In each driven joint of our exoskeleton, the cup of a strain wave gear turns an arm through the bore of a crossed roller bearing. You design the piece between cup and arm. Together with the arm it must also clamp the bearing's inner race.

Take the race's gear-side face as zero. The race is 8 mm wide, up to 0.12 mm less, with a 50 mm bore; beyond 58 mm diameter you would touch the outer race. From 1 mm out, toward the gear, the housing round you has a bore of only 53.4 mm. The cup's face lies 2 mm out from zero. It has a 16 mm bore, a 2 mm thick boss and nine holes for M4 on a 24 mm circle, the first at 10 degrees. The arm closes the race's other side with a spigot that enters 1.8 mm; its six M4 screws lie on a 41 mm circle, the first at 0 degrees.

Torque is 64 N m in use, and 120 N m if the joint hits its stop. Make 120 a year.

Everything here is concentric, so the hub is turned from 7075-T6 bar and then drilled and tapped.

A 50 mm spigot, 6 mm long, fits the race's bore. With the arm's 1.8 mm it leaves 8 - 6 - 1.8 = 0.2 mm free, so even a race 0.12 mm too narrow is clamped before the two spigots meet. The flange is 53 mm across, which bears on the inner race and stays clear of the outer one, and of the housing's 53.4 mm bore by 0.2 mm all round. It is 2 mm thick and brings the cup to its place. A 15.98 mm pilot, 2 mm high, centres the cup's bore.

At 120 N m each of the nine cup screws carries 120,000 / (9 x 12) = 1.1 kN, and each of the six arm screws 120,000 / (6 x 20.5) = 1.0 kN. Both sets screw straight into the hub, which needs the strong alloy for its threads. The arm's side has a recess, 16 mm across and 6 mm deep.

The model, in CadQuery:

```python
"""Output hub. Z points from the arm to the cup; the brief's zero, the race's gear-side face, is at Z = 17."""

from math import cos, radians, sin
import cadquery as cq

LEAD = 0.3  # lead-in chamfer
BEARING_Z = 9
BEARING_ID = 50
BEARING_W = 8
INNER_LAND = 53
SHOULDER_Z = BEARING_Z + BEARING_W
SPIGOT_Z, HUB_Z = 11, 19  # end of the spigot, and seat of the cup
HUB_RECESS = (16, 6)  # diameter and depth
CUP_BORE = 16
CUP_BOSS = 2


def polar(r, angle):
    return (r * cos(radians(angle)), r * sin(radians(angle)))


def bolt_circle(d, count, start=0):
    return [polar(d / 2, start + 360 * k / count) for k in range(count)]


CUP_HOLES = bolt_circle(24, 9, 10)  # as the CSD-20 flexspline
ARM_HOLES = bolt_circle(41, 6)

HUB_OUTSIDE = [(BEARING_ID / 2 - LEAD, SPIGOT_Z), (BEARING_ID / 2, SPIGOT_Z + LEAD), (BEARING_ID / 2, SHOULDER_Z), (INNER_LAND / 2, SHOULDER_Z),
               (INNER_LAND / 2, HUB_Z), (CUP_BORE / 2 - 0.01, HUB_Z), (CUP_BORE / 2 - 0.01, HUB_Z + CUP_BOSS - LEAD), (CUP_BORE / 2 - 0.01 - LEAD, HUB_Z + CUP_BOSS)]


def to_axis(outside, bore=0):
    return [(bore / 2, outside[0][1]), *outside, (bore / 2, outside[-1][1])]


hub = (
    cq.Workplane("XZ")
    .polyline(to_axis(HUB_OUTSIDE))
    .close()
    .revolve(360, (0, 0), (0, 1))
    .copyWorkplane(cq.Workplane("XY", origin=(0, 0, HUB_Z + CUP_BOSS)))
    .pushPoints(CUP_HOLES + ARM_HOLES)
    .hole(4)
    .copyWorkplane(cq.Workplane("XY", origin=(0, 0, SPIGOT_Z)))
    .circle(HUB_RECESS[0] / 2)
    .cutBlind(HUB_RECESS[1])
)

result = hub
```
